Toothed ring for a 10:1 worm reducer, 20,000 a year. It runs against a nitrided steel worm whose axis crosses at right angles, 40 mm from the ring's axis, in line with the ring's mid-plane. The worm has three right-hand starts, 19.4 lead, 18.2 pitch diameter, 22.3 tip diameter, 13.3 root diameter and 20 degree pressure angle; it is already thinned for backlash. The ring sits on an iron hub: a ground seat of 38.06 mm, a flange on one side and a circlip on the other, 16 apart, and a 6 mm key standing 21.5 from the axis. The worm's bearings come as close as 34.1 mm to the ring's axis. It passes 40 N·m at 140 rpm in either direction, with 1.4 m/s of sliding at the teeth, in synthetic oil up to about 95 °C.

Sliding at 1.4 m/s on hard steel calls for tin bronze. I take CuSn12 as centrifugally cast tube, which already has the hole, and turn the bore and throat in one chucking so that they run true together.

Thirty teeth give the ratio. They are shaped to the surface the worm sweeps, with a throat of 7.04 mm radius round the worm's axis, so contact spreads along each tooth instead of sitting at a point. The outside is 67 mm, just inside the bearings' limit.

A 38 H7 bore on the 38.06 seat makes a shrink fit, and a broached keyway takes over if heat slackens it. The teeth are 4.6 mm deep at mid-width; 9.3 mm of bronze lies under them, and 6.3 at the keyway's corners.

The teeth are ball-milled on five axes, an estimated 80 minutes each. That is 26,700 hours a year at full volume, so series production needs a hob made to match the worm.

CAD program (build123d, mm):

```python
"""Wheel rim."""

from math import acos, atan, cos, degrees, hypot, pi, radians, sin, sqrt, tan
from build123d import *

CENTRES = 40
STARTS = 3
TEETH = 30
MODULE = 2.06
PRESSURE = 20
STEP, WHEEL_R = pi * MODULE, TEETH * MODULE / 2
LEAD, WORM_R = STARTS * STEP, CENTRES - WHEEL_R
FLANK = atan(tan(radians(PRESSURE)) / cos(atan(LEAD / (2 * pi * WORM_R))))
THROAT_R = WORM_R - MODULE
CLEAR_R = WORM_R + 1.25 * MODULE
RIM_D, RIM_W, RIM_BORE, RIM_CHAMFER = 67, 16, 38, 1
WHEEL_KEY_W = 6
RIM_KEYWAY_TO = 21.8
EDGE = 0.5


def polar(r, angle):
    return r * cos(radians(angle)), r * sin(radians(angle))


def turned(profile, on=Plane.XY):
    """A profile of (radius, height) revolved about the normal of a plane."""
    with BuildPart() as body:
        with BuildSketch(Plane.XZ):
            Polygon(*profile, align=None)
        revolve(axis=Axis.Z)
    return on * body.part


def mirrored(half):
    return half + [(r, -z) for r, z in reversed(half) if z]


def wheel_flank(z, side):
    """Points from root to tip of the flank that the worm's thread sweeps out in one plane of the wheel."""
    def swept(r, angle):
        x, y = CENTRES - r * cos(angle), r * sin(angle)
        thread = LEAD * atan(z / x) / (2 * pi) + side * (STEP / 4 - (hypot(x, z) - WORM_R) * tan(FLANK))
        return side * degrees(angle + (thread - y) / WHEEL_R)

    root = CENTRES - sqrt(CLEAR_R ** 2 - z ** 2)
    radii = [root + (RIM_D / 2 + 0.3 - root) * (k / 10) ** 2 for k in range(11)]
    return [polar(r, side * max(swept(r, acos(root / r) * k / 50) for k in range(-50, 51))) for r in radii]


with BuildPart() as space:
    for z in [(RIM_W / 2 + 0.1) * k / 4 for k in range(-4, 5)]:
        with BuildSketch(Plane.XY.offset(z)):
            with BuildLine():
                ahead, behind = Spline(*wheel_flank(z, 1)), Spline(*wheel_flank(z, -1))
                Line(ahead @ 0, behind @ 0)
                Line(ahead @ 1, behind @ 1)
            make_face()
    loft()
with BuildPart() as rim:
    Cylinder(RIM_D / 2, RIM_W)
    chamfer(rim.edges().filter_by(GeomType.CIRCLE), RIM_CHAMFER)
    Torus(CENTRES, THROAT_R, mode=Mode.SUBTRACT)
    with PolarLocations(0, TEETH):
        add(space.part, mode=Mode.SUBTRACT)
    add(turned(mirrored([(0, RIM_W / 2), (RIM_BORE / 2 + EDGE, RIM_W / 2), (RIM_BORE / 2, RIM_W / 2 - EDGE)])), mode=Mode.SUBTRACT)
    Box(RIM_KEYWAY_TO, WHEEL_KEY_W, RIM_W, align=(Align.MIN, Align.CENTER, Align.CENTER), mode=Mode.SUBTRACT)

result = rim.part
```
